- One side of a robot wrist's pitch axis. It carries the wrist on its outside while a drive shaft spins through its middle.
- Datum: the forearm wall's outer face; inward is toward the wrist.
- Wall: 7 thick, bore 36 H7, four M4 threads on a 50 circle. This piece goes in from outside.
- Wrist bearing: 30 x 42 x 7, from 8 to 15 inward, already in the wrist. The piece must enter it by hand, and it must float endways.
- Drive shaft: 8 mm, up to about 3,600 rpm, on two 8 x 16 x 5 bearings.
- A pulley on that shaft, 27 across, starts 4 outside the wall. Its belt starts 5.5 outside and passes over the edge of one screw head.
- Load: up to 2 kN across the axis if the arm is jolted.
- 120 a year.

One turned piece puts both axes on the same centre, so the pitching wrist never changes the belt's length. C45 is turned and bored, then drilled on the mill.

Outside the wall is a flange 62 across and only 3 thick, which leaves 1 mm to the pulley. Four 4.5 holes take M4 x 10 button heads. These stand 2.2 high and end 5.2 outside the wall, under the belt; cap heads, 4 high, would foul it. The screws end flush with the wall's inner face, 1 short of the turning wrist, so they must not be longer. Next comes a 35.96 spigot through the wall, then a 33 shoulder, 0.5 long, that stops 0.5 short of the bearing. The journal is 29.98 and runs on to the shoulder, so it slides into the 30 bore by hand and leaves the bearing free to shift both ways, by up to 0.5 toward the shoulder. A shoulder 1 long would touch the bearing, and a small error in width or a warmer wrist would press on it.

Inside, each end has a seat 5 deep for a shaft bearing, with a 14 mm bore between as the stop. The outer seat lies within the flange and spigot, so the pair spans the full 18 mm length.

At the shoulder, 2 kN acts 4 mm away: 8,000 N mm on about 2,500 mm³, or 3 MPa.

The model, in build123d:

```python
"""Trunnion, along Z: the wall's outer face lies at Z = 66, and inward is -Z."""

import math
from collections import namedtuple
from functools import cache
from build123d import *

PITCH = {3: 0.5, 4: 0.7, 5: 0.8, 6: 1, 8: 1.25, 10: 1.5, 12: 1.75, 16: 2, 18: 1}
TAP_DRILL = {3: 2.5, 4: 3.3, 5: 4.2, 6: 5, 8: 6.8, 10: 8.5, 12: 10.2, 16: 14, 18: 17}
CLEAR = {3: 3.4, 4: 4.5, 5: 5.5, 6: 6.6, 8: 9, 10: 11, 12: 13.5, 16: 18}
LEAD_IN = 0.5
SLIP = 0.04  # off a spigot's diameter
LIGHT_GRIP = 0.01  # on a bearing's journal or in a thin bearing's seat
SLIDE = 0.02  # off the diameter of a journal that slides into its bearing by hand
BEARING_FLOAT = 0.5  # from the wrist's bearing to the shoulder, so that the two never press on each other
CRANK_IN = 59
CRANK_FLOOR = 66
WRIST_PULLEY_Y = 70
BELT_CASE_OUT = 58
TRUNNION_PCD, TRUNNION_ANGLES = 50, (45, 135, 225, 315)
ADD = Mode.ADD
CUT = Mode.SUBTRACT
PLANES = {"X": Plane.YZ, "Y": Plane.XZ, "Z": Plane.XY}
CENTRE = [(0, 0)]


def spot(axis, level, u=0, v=0):
    """The point at that level along an axis; u and v are the two other coordinates, in their order."""
    return Vector(*{"X": (level, u, v), "Y": (u, level, v), "Z": (u, v, level)}[axis[-1]])


def sign(side):
    return -1 if side[0] == "-" else 1


def across(axis, level):
    return Plane(spot(axis, level), x_dir=PLANES[axis[-1]].x_dir, z_dir=PLANES[axis[-1]].z_dir)


def on(side, level, at=CENTRE):
    """Places on a face that looks to that side, each with its z pointing out of the face."""
    return [Plane(spot(side, level, *p), x_dir=PLANES[side[-1]].x_dir, z_dir=spot(side, sign(side))).location for p in at]


def ring(pcd, angles, centre=(0, 0)):
    return [(centre[0] + pcd / 2 * math.cos(math.radians(a)), centre[1] + pcd / 2 * math.sin(math.radians(a))) for a in angles]


def outline(circles, inset=0):
    """The wire stretched anticlockwise round circles (u, v, radius; negative for a hollow), drawn in by inset."""
    circles = [(Vector(u, v), r - inset) for u, v, r in circles]
    if len(circles) == 1:
        return Wire.make_circle(circles[0][1], Plane(circles[0][0]))
    pairs = list(zip(circles, circles[1:] + circles[:1]))
    ways = [math.atan2((b - a).Y, (b - a).X) + math.asin((p - q) / (b - a).length) for (a, p), (b, q) in pairs]
    rim = lambda c, r, way: c + Vector(math.sin(way), -math.cos(way)) * r
    edges = []
    for k, ((a, p), (b, q)) in enumerate(pairs):
        turn = (ways[k] - ways[k - 1]) % math.tau - (math.tau if p < 0 else 0)
        if p:
            edges.append(Edge.make_three_point_arc(rim(a, p, ways[k - 1]), rim(a, p, ways[k - 1] + turn / 2), rim(a, p, ways[k])))
        edges.append(Edge.make_line(rim(a, p, ways[k]), rim(b, q, ways[k])))
    return Wire(edges)


def prism(axis, circles, a, b, mode=ADD, inset=0):
    extrude(across(axis, a) * Face(outline(circles, inset)), amount=abs(b - a), dir=spot(axis, b - a).normalized(), mode=mode)


def rod(axis, d, a, b, at=CENTRE, mode=ADD):
    with Locations(*on(axis[-1], (a + b) / 2, at)):
        Cylinder(d / 2, abs(b - a), mode=mode)


def turned(axis, profile, at=CENTRE, mode=ADD):
    """A profile of (radius, place along the axis), revolved."""
    solid = Solid.revolve(Face(Wire.make_polygon([(r, 0, t) for r, t in profile])), 360, Axis.Z)
    add([place * solid for place in on(axis[-1], 0, at)], mode=mode)


Feature = namedtuple("Feature", "kind side level at d depth above")


def drilled(side, level, at, d, depth, above=0):
    return Feature("drill", side, level, at, d, depth, above)


def machine(features):
    for f in features:
        down = lambda depth: f.level - sign(f.side) * depth
        top, floor, r = down(-f.above), down(f.depth), f.d / 2
        if f.kind in ("face", "pocket"):
            prism(f.side, f.at, top, floor, CUT)
        elif f.kind == "lead-in":
            turned(f.side, [(0, top), (r + LEAD_IN, top), (r, floor), (0, floor)], f.at, CUT)
        elif f.kind == "seat":
            turned(f.side, [(0, top), (r + LEAD_IN, top), (r, down(LEAD_IN)), (r, floor), (0, floor)], f.at, CUT)
        elif f.kind == "tap":
            core, end = TAP_DRILL[f.d] / 2, f.depth + 2 * PITCH[f.d]
            turned(f.side, [(0, down(-0.5)), (r, down(-0.5)), (r, floor), (core, floor), (core, down(end)), (0, down(end + 0.6 * core))], f.at, CUT)
        elif f.kind == "blind":
            turned(f.side, [(0, down(-1)), (r, down(-1)), (r, floor), (0, down(f.depth + 0.6 * r))], f.at, CUT)
        else:
            rod(f.side, f.d, top, floor, f.at, CUT)


TRUNNION_IN, TRUNNION_OUT = BELT_CASE_OUT - 7, WRIST_PULLEY_Y - 1
TRUNNION_SEAT, TRUNNION_JOURNAL = (16 - LIGHT_GRIP) / 2, (30 - SLIDE) / 2  # bearings 688 and 6806; the 6806 is the wrist's floating bearing, and the journal slides into it by hand
TRUNNION = [(14.5, TRUNNION_IN), (TRUNNION_JOURNAL, TRUNNION_IN + 0.5), (TRUNNION_JOURNAL, BELT_CASE_OUT + BEARING_FLOAT), (16.5, BELT_CASE_OUT + BEARING_FLOAT), (16.5, CRANK_IN), (17.5, CRANK_IN), (18 - SLIP / 2, CRANK_IN + 0.5), (18 - SLIP / 2, CRANK_FLOOR), (31, CRANK_FLOOR), (31, TRUNNION_OUT),
            (8.3, TRUNNION_OUT), (TRUNNION_SEAT, TRUNNION_OUT - 0.3), (TRUNNION_SEAT, TRUNNION_OUT - 5), (7, TRUNNION_OUT - 5),
            (7, TRUNNION_IN + 5), (TRUNNION_SEAT, TRUNNION_IN + 5), (TRUNNION_SEAT, TRUNNION_IN + 0.3), (8.3, TRUNNION_IN)]
TRUNNION_FEATURES = [drilled("+Z", TRUNNION_OUT, ring(TRUNNION_PCD, TRUNNION_ANGLES), CLEAR[4], TRUNNION_OUT - CRANK_FLOOR)]


@cache
def make_trunnion():
    with BuildPart() as part:
        turned("Z", TRUNNION)
        machine(TRUNNION_FEATURES)
    return part.part


result = make_trunnion()
```
